A robot takes two 18 V slide packs from above. Each needs a well that holds the pack's adapter and keeps dust out of the frame. Forty a year.

Datum: top of the floor plate on the pack's centre line, X to the rear. The floor plate has M3 threads at x = -55 and -20, y = ±29. The deck's opening runs from x = -68 to 28 and is 84 mm wide; the deck's top is at z = 70. The deck ends at x = 28; a thinner rear deck, with its top at z = 62, begins at x = 28.5.

The bought adapter is 76 mm wide and 99 mm high. Its foot stands at z = 7 and its back at x = 16, with M4 threads there at y = ±26, z = 27 and 91. Its leads leave from the back and go rearward at z = 26.

The pack fills x = -60 to 2 and y = ±37.5, from z = 7 up. A hand pushes it home with 50 N.

A deep box with a tall back and a hidden way for leads would need a costly mould. Forty a year are better printed in PA12 powder.

The box is 95 x 83 mm with 2.5 mm walls and stands 0.5 mm clear of the deck's opening, so deck and well need not line up exactly. To the rear deck the gap is 1 mm. Left open from above, this gap would let fine dust fall into the frame all round, so a bead of soft, neutral-curing silicone closes it once both decks are on. The bead lies on the box's rim and the front deck's edge. At both rear corners, where the box's rounding widens the gap to 2.4 mm, it runs down the front deck's end, and then along the rear deck, 8 mm lower. It is cut before a deck is lifted and laid anew afterwards. Inside it is 78 mm wide, 1.5 mm of play on each side of the pack.

The pack's push goes straight down into a 7 mm floor. The floor screws sit in deep bores, on 2 mm of material, with their heads below the pack.

Behind the adapter the back rises to z = 106, its full height, and is 11.5 mm thick where the four M4 screws pass. Between them a pocket collects the leads, which leave through a 12 mm hole. An opening in the middle of the floor saves powder; the floor plate closes it.

The part in CadQuery (millimetres):

```python
"""Battery well."""

import cadquery as cq

CLEAR = {2.5: 2.7, 3: 3.4, 4: 4.5, 5: 5.5, 6: 6.6}
SUNK_HEAD = {3: (6.72, 2), 4: (8.96, 2.5), 5: (11.2, 3)}  # ISO 10642: head, key
FRAME_Z = 20
MEMBER_H = 60
FRAME_TOP = FRAME_Z + MEMBER_H
FRONT_DECK_T = 10
DECK_SPLIT = 28
DECK_Z = FRAME_TOP + FRONT_DECK_T
PACK_Z = 27
DOCK_BACK, DOCK_W, DOCK_H = 16, 76, 99
DOCK_SCREWS = [(y, z) for y in (-26, 26) for z in (20, 84)]
WINDOW_FRONT, WINDOW_W, WINDOW_R = -68, 84, 4
WELL_PLAY, WELL_WALL, WELL_SEAT = 0.5, 2.5, 2
WELL_SCREWS = [(x, y) for x in (-55, -20) for y in (-29, 29)]


def pad(x0, x1, y0, y1, z0, z1, radius=0):
    """A rectangular boss or pocket between two levels."""
    block = cq.Workplane("XY", origin=(x0, y0, z0)).box(x1 - x0, y1 - y0, z1 - z0, centered=False)
    return block.edges("|Z").fillet(radius) if radius else block


WELL_BACK, WELL_FLOOR = DECK_SPLIT - WELL_PLAY, PACK_Z - FRAME_Z
WELL_PORT_Z = 26


def make_battery_well():
    """Stands on the bottom plate, at z = 0."""
    half, front = WINDOW_W / 2 - WELL_PLAY, WINDOW_FRONT + WELL_PLAY
    back_face = cq.Workplane("YZ", origin=(WELL_BACK, 0, 0))
    floor = cq.Workplane("XY", origin=(0, 0, WELL_FLOOR))
    return (
        pad(front, WELL_BACK, -half, half, 0, DECK_Z - FRAME_Z - 0.5, WINDOW_R)  # a bead of silicone closes the gap to both decks
        .union(pad(DOCK_BACK, WELL_BACK, -DOCK_W / 2, DOCK_W / 2, 0, WELL_FLOOR + DOCK_H, 2))
        .cut(pad(front + WELL_WALL, DOCK_BACK, WELL_WALL - half, half - WELL_WALL, WELL_FLOOR, DECK_Z))
        .cut(pad(front + 8, DOCK_BACK - 8, -20, 20, 0, WELL_FLOOR, 5))
        .cut(pad(DOCK_BACK, WELL_BACK - WELL_WALL, -19, 19, WELL_FLOOR + 6, DOCK_H))  # room for the leads
        .copyWorkplane(back_face)
        .pushPoints([(0, WELL_PORT_Z)])
        .hole(12, WELL_WALL)
        .copyWorkplane(back_face)
        .pushPoints([(y, WELL_FLOOR + z) for y, z in DOCK_SCREWS])
        .cskHole(CLEAR[4], SUNK_HEAD[4][0], 90, WELL_BACK - DOCK_BACK)
        .copyWorkplane(floor)
        .pushPoints(WELL_SCREWS)
        .cboreHole(CLEAR[3], 6.5, WELL_FLOOR - WELL_SEAT)
    )


result = make_battery_well()
```
